- Job: the only joint between a touchscreen's glass and the plastic bezel in front of it, on a hospital robot.
- Glass: 541 x 327 mm, corners of 11 mm radius.
- Bezel: ABS, 0.1 kg, flat behind. Its window is 536 x 312 mm with 7 mm corners, centred 2 mm above the middle of the glass.
- Nothing may show inside the window.
- The parts are joined at 20 °C and reach 40 °C in use. ABS grows about 80 millionths per degree more than glass.
- A hand may pull the bezel with 40 N. Wiping fluid must not creep behind it.
- 200 a year.

The joint must hold a light frame yet let it grow. From the middle to the side is 268 mm, so over 20 degrees the bezel moves 268 x 0.00008 x 20 = 0.43 mm against the glass. The tape's corners lie 312 mm out, and there it moves 0.50 mm. A rigid glue line would load the glass or crack. Acrylic foam tape shears instead: at 0.5 mm thick it moves by its own thickness at the corners, where such tape bears about three times that, and the bezel still sits close to the glass.

The outside follows the glass and the inside follows the brief's 536 x 312 mm window. That leaves 2.5 mm at the sides, 5.5 mm at the top and 9.5 mm at the bottom, about 9,600 mm² in all. A 40 N pull spread over it is only 0.004 MPa; the narrow sides are the weak place if someone peels from there.

The bezel has to overlap the tape, or the tape shows inside the window. With both edges flush at 536 x 312 mm, the bezel's sides draw back 0.43 mm from the tape's face on the glass at 40 °C, and any error in placing adds to that. So I ask the bezel's designer to shrink its window by 1 mm all round, to 534 x 310 mm with 6 mm corners, before the parts are made. That leaves 1 - 0.43 = 0.57 mm at the sides, and 0.5 mm in the corners, for errors in placing, and it still clears the 527 x 296 mm picture. The tape is drawn to suit, with its own opening at 536 x 312 mm and 7 mm corners. Cutting the tape back instead would leave only 1.5 mm at the sides, where it is weakest.

It is cut as one closed frame, so there is no butt joint for fluid to enter. Fluid can get up to 1 mm under the bezel's overlapping edge, but the tape stops it there. A laser cuts it between its liners, which keep the thin sides in shape until they are placed. No die is needed for 200 a year.

The model, in build123d:

```python
"""Bezel tape."""

from build123d import *

BEZEL_TAPE = 0.5  # double-sided acrylic foam tape between bezel and glass, which lets the bezel grow with heat
VIEW_W, VIEW_H, VIEW_UP = 536, 312, 2  # frames the 527 x 296 active area of a 23.8 inch panel


def tape_window():  # the bezel's own window is to be 1 mm smaller all round, to hide this edge
    with BuildSketch() as window:
        with Locations((0, VIEW_UP)):
            RectangleRounded(VIEW_W, VIEW_H, 7)
    return window.sketch


GLASS = (VIEW_W + 5, VIEW_H + 15, 11)  # width, height, corner radius

with BuildPart() as tape:
    with BuildSketch():
        RectangleRounded(*GLASS)
        add(tape_window(), mode=Mode.SUBTRACT)
    extrude(amount=BEZEL_TAPE)

result = tape.part
```
